This part lines a small water pump where the impeller's blade tips pass. Sand and grit come through with the water.

Lengths run forward from the floor of a socket in the printed outlet housing:
- The socket is 66.6 mm across and 8 mm deep. Behind its floor the passage is 60 mm across.
- A recess of the same 66.6 mm in the inlet duct ends 39 mm forward, where the passage is again 60 mm.
- The impeller is 59.5 mm across. Its blades sweep from about 20 to 35 mm forward, at 8,000 rpm.
- Tip clearance must be 0.3 mm or less all round, though the printed housing's sizes vary.
- It comes away with the housing for service.

The pump runs in salt and fresh water. 120 a year, two to a boat.

A printed bore can't be trusted to hold a 0.25 mm tip gap, and grit would soon cut it. So the gap is set by a separate turned ring, bored to 60 mm, which also continues the passage without a step.

I turn it from 6061-T6 tube, outside and bore in one chucking so that they run true to each other, then hard-anodise it against sand and salt.

The outside is 66 mm, which leaves a 3 mm wall and 0.3 mm all round for adhesive in the socket. The ring is bonded on a mandrel that centres it on the shaft line, so errors in the printed socket end up in the glue, not in the tip gap.

At 38 mm it fills the 8 mm socket, covers the blades with about 3 mm to spare forward, and stops 1 mm short of the duct's shoulder. Outer edges have 0.5 mm chamfers to enter both recesses.

The model, in build123d:

```python
"""Wear ring. RING_FROM and RING_TO run aft from a point 6 mm forward of the socket's floor; the ring is drawn from z = 0, and is the same either way round."""

from build123d import *

PUMP_BORE = 60
RING_FROM, RING_TO, RING_D = -32, 6, 66


def outline(points, radius=0.0, plane=Plane.XY):
    """A closed sketch through these corners."""
    with BuildSketch(plane) as sketch:
        with BuildLine():
            Polyline(*points, close=True)
        make_face()
        if radius:
            fillet(sketch.vertices(), radius)
    return sketch.sketch


def turn(profile):
    """Revolves a profile of (radius, height) about z, in the piece being built."""
    revolve(outline(profile, plane=Plane.XZ), Axis.Z)


RING_LENGTH = RING_TO - RING_FROM

inner, outer = PUMP_BORE / 2, RING_D / 2
with BuildPart() as ring:
    turn([(inner, 0), (outer - 0.5, 0), (outer, 0.5), (outer, RING_LENGTH - 0.5), (outer - 0.5, RING_LENGTH), (inner, RING_LENGTH)])

result = ring.part
```
